- Sits on a 15.012 mm pivot pin between a ball bearing and a link's eye, and turns with both.
- Datum: the bearing's face. The eye's face is 5 mm away.
- The bearing is 28 mm outside. Only its inner ring, up to 19 mm across, may be touched.
- The fixed housing round the spacer is 26 mm across for the first 1.5 mm, then a 24 mm lip up to 3 mm.
- It is put in from the bearing's side, before the bearing, and must not fall out through the lip when the pin is drawn.
- A screw clamps it with 14 kN. The eye is cast aluminium, and its bore may open to 16 mm at the face.
- Dust should find little gap at the lip. 1200 a year.

One small ring has three diameters to satisfy. At the bearing, a nose 18.8 mm across and 0.4 mm long touches only the inner ring. Next comes a 25.4 mm collar, 0.8 mm thick. It turns freely in the 26 mm room but can't pass the 24 mm lip, so the spacer stays put when the pin comes out.

The rest is 23.5 mm across. That leaves 0.25 mm all round inside the lip, a narrow way for dust, and spreads the clamp on the soft eye: 14 kN / 217 mm² is about 65 MPa. A body no wider than the nose would leave less than half that area.

The bore is 15.1 mm, to slide over the pin. I turn it from C45 bar with both ends faced, since its 5 mm length sets the gap between housing and link, and black it against rust.

The model, in CadQuery:

```python
"""Eye spacer."""

import cadquery as cq

BOSS_LIP = 3
EYE_GAP = 2
LINK_BEARING = (15, 28, 7)
SPACER_NOSE = (18.8, 0.4)
EYE_SPACER = 23.5
EYE_COLLAR = (25.4, 0.8)


def step(d, z0, z1, first=0, last=0):
    """A length of one diameter, with chamfers at its ends; negative ones open a bore."""
    start = [(d - 2 * first, z0), (d, z0 + abs(first))] if first else [(d, z0)]
    return start + ([(d, z1 - abs(last)), (d - 2 * last, z1)] if last else [(d, z1)])


def turned(outside, inside):
    """Revolves a turned piece from (diameter, z) steps, both in order of rising z."""
    profile = [(d / 2, z) for d, z in outside + inside[::-1]]
    return cq.Workplane("XZ").polyline(profile).close().revolve(360, (0, 0), (0, 1))


def eye_spacer(length):
    (d, nose), (collar, thick) = SPACER_NOSE, EYE_COLLAR
    outside = (
        step(d, 0, nose, 0.15)
        + step(collar, nose, nose + thick, 0.1, 0.1)
        + step(EYE_SPACER, nose + thick, length, 0, 0.2)
    )
    return turned(outside, step(SPACER_BORE, 0, length, -0.4, -0.2))


SPACER_BORE = LINK_BEARING[0] + 0.1

result = eye_spacer(BOSS_LIP + EYE_GAP)
```
